Each work roller of a lathe steady rest turns on two taper roller bearings between the cheeks of a fork. We need the ring that fills the space between bearing and cheek at each end, and on which the roller's shaft seal runs.

From the roller's mid-plane, the bearing's inner ring ends at 43.5 mm and the cheek stands at 62.5 mm; the rings must take up the fork's real width. The seal is made for a 90 mm shaft and occupies 45.5 to 57.5 mm. The axle is 59.98 mm across and does not turn, nor does the ring.

At the highest load, 92 kN on the roller, each bearing pushes its ring outward with 92/2/(2 × 1.5) = 15 kN. The roller's tread is 180 mm across and runs at 600 m/min. Coolant and fine chips reach the ring from outside and must not creep along the axle into the bearing. Sixty a year, for three rollers per machine.

The seal lip rubs at 600 × 90/180 = 300 m/min, or 5 m/s, with fine chips about. A soft track would soon be grooved, so the ring is 100Cr6, turned from hollow bar and hardened to 60 HRC. The 90 mm track is plunge-ground, without feed along the axis, because spiral grinding marks could pump oil or coolant past the lip.

It is 19 mm thick, and its faces are ground to the fork as measured, so the stack of bearings and rings has no slack. Chamfers of 2 mm on the outer edges let the lip slide on unharmed.

The 60.1 mm bore slips over the axle, which leaves a path for coolant. A groove in the bore at mid-thickness, 4 mm wide and 64.8 mm across, holds a 60 × 3 mm O-ring that is squeezed by 0.6 mm against the axle and closes this path. An O-ring in the face toward the bearing would close only the joint there: the bearing's inner ring has 0.02 mm of play on the axle, so coolant would creep on beneath it and come out between the two bearings. The face stays plain and carries the bearing's 15 kN at about 6 MPa.

The axle is pushed through this O-ring, and the sharp edges of its set-screw grooves and oil holes would cut it. The axle's designer is therefore asked to bevel the grooves' edges at about 20°, 0.7 mm deep, and to round the holes' edges.

CAD program (build123d, mm):

```python
"""Side ring. The seal runs on it; it is ground to fill the fork, and an O-ring in its bore closes it against the axle.

Z = 0 is the face toward the bearing, 43.5 mm from the roller's mid-plane; Z points to the cheek.
"""

from build123d import *

STAND = (Align.CENTER, Align.CENTER, Align.MIN)
AXLE_D = 60
ROLLER_BEVEL = 2
SIDE_RING_ID = 60.1
SIDE_RING_OD = 90
SIDE_RING_T = 19
SIDE_O_RING = (7.5, 4, 64.8)  # groove in the bore as (from, width, diameter at the floor)


def groove(start, width, floor, mouth):
    with Locations((0, 0, start)):
        add(ring(min(floor, mouth), max(floor, mouth), width), mode=Mode.SUBTRACT)


def rims(part):
    """The round edges of both ends."""
    levels = part.edges().filter_by(GeomType.CIRCLE).group_by(Axis.Z)
    return levels[0] + levels[-1]


def ring(inside, outside, width):
    with BuildPart() as tube:
        Cylinder(outside / 2, width, align=STAND)
        Hole(inside / 2)
    return tube.part


with BuildPart() as side:
    Cylinder(SIDE_RING_OD / 2, SIDE_RING_T, align=STAND)
    chamfer(rims(side), ROLLER_BEVEL)
    Hole(SIDE_RING_ID / 2)
    groove(*SIDE_O_RING, AXLE_D)

result = side.part
```
